- Carries the right pedal of a BMX bike and screws into the crank arm.
- Datum: the crank's outer face; distances run outward.
- Crank: 9/16 in x 20 right-hand thread, 19 mm deep. The axle is tightened against the face with a 15 mm spanner.
- Plain bush in the pedal: 12 mm bore, from 10 to 22 mm.
- Two ball bearings, 6 mm bore and 5 mm wide each, from 80 to 90 mm; they need a shoulder at 80.
- Then a 1 mm shim and an M6 lock nut 7 mm high, which hold the pedal on.
- The pedal body begins at 8.5 mm.
- Load: 1,000 N at 58 mm, turning round the axle with every crank turn.
- Wet and muddy.
- 20,000 a year.

This is a cantilever whose worst place is beside the crank: 1,000 N x 50 mm on an 11.96 mm shaft gives 298 MPa. The load reverses with each turn, so notches matter as much as strength. I use 42CrMo4, turned from bar, toughened and phosphated, with bush and bearing seats ground.

An 18 mm collar, 8 mm long, bears on the crank and carries the 15 mm flats. The shaft leaves it in an R2 fillet that ends at 10 mm, just where the bush begins. On the other side the thread ends in a 12.5 mm relief with an R1 corner, so the last thread isn't the root of a crack.

The 11.96 mm journal runs on to 30 mm. From there the shaft tapers to 8 mm at the bearings, as the bending moment falls, and the step down to 6 mm is their shoulder. The tip ends at 99 mm, 1 mm past the nut.

The part in FreeCAD (millimetres):

```python
"""Right pedal axle. Right-hand thread at the crank; M6 at the tip."""

import FreeCAD as App
import Part
from FreeCAD import Vector

PEDAL_THREAD = 14.29
COLLAR_D, COLLAR_L, COLLAR_FLATS = 18, 8, 15
JOURNAL_D, JOURNAL_END, JOURNAL_FILLET = 11.96, 30, 2  # runs in the bush
PEDAL_STUB, RELIEF_D, RELIEF_L, RELIEF_R = 14, 12.5, 2, 1  # the thread ends in a rounded relief
RELIEF_FROM, BUSH_AT = -RELIEF_L - (PEDAL_THREAD - RELIEF_D) / 2, COLLAR_L + JOURNAL_FILLET
PEDAL_BEARING = (6, 13, 5)
PEDAL_BEARING_AT = 80
PEDAL_ROWS = 2


def turned(*outline):
    """A body of revolution about z from (diameter, z) corners."""
    points = [Vector(d / 2, 0, z) for d, z in outline]
    profile = Part.Face(Part.makePolygon(points + points[:1]))
    return profile.revolve(Vector(0, 0, 0), Vector(0, 0, 1), 360)


PEDAL_NUT_AT = PEDAL_BEARING_AT + PEDAL_ROWS * PEDAL_BEARING[2]

tip, small = PEDAL_NUT_AT + 9, PEDAL_BEARING[0]
axle = turned((0, -PEDAL_STUB), (PEDAL_THREAD - 2, -PEDAL_STUB), (PEDAL_THREAD, 1 - PEDAL_STUB), (PEDAL_THREAD, RELIEF_FROM), (RELIEF_D, -RELIEF_L), (RELIEF_D, 0), (COLLAR_D, 0),
              (COLLAR_D, COLLAR_L), (JOURNAL_D, COLLAR_L), (JOURNAL_D, JOURNAL_END), (8, PEDAL_BEARING_AT), (small, PEDAL_BEARING_AT), (small, tip - 0.6), (small - 1.2, tip), (0, tip))
for d, radius in ((RELIEF_D, RELIEF_R), (JOURNAL_D, JOURNAL_FILLET)):
    edges = [
        e for e in axle.Edges
        if isinstance(e.Curve, Part.Circle)
        and abs(2 * e.Curve.Radius - d) < 0.01
        and e.Curve.Center.z < BUSH_AT
    ]
    axle = axle.makeFillet(radius, edges)

# spanner flats
flats = [
    Part.makeBox(COLLAR_D, 4, BUSH_AT, Vector(-COLLAR_D / 2, y, 0))
    for y in (-COLLAR_FLATS / 2 - 4, COLLAR_FLATS / 2)
]

result = axle.cut(flats)
Part.show(result)
```
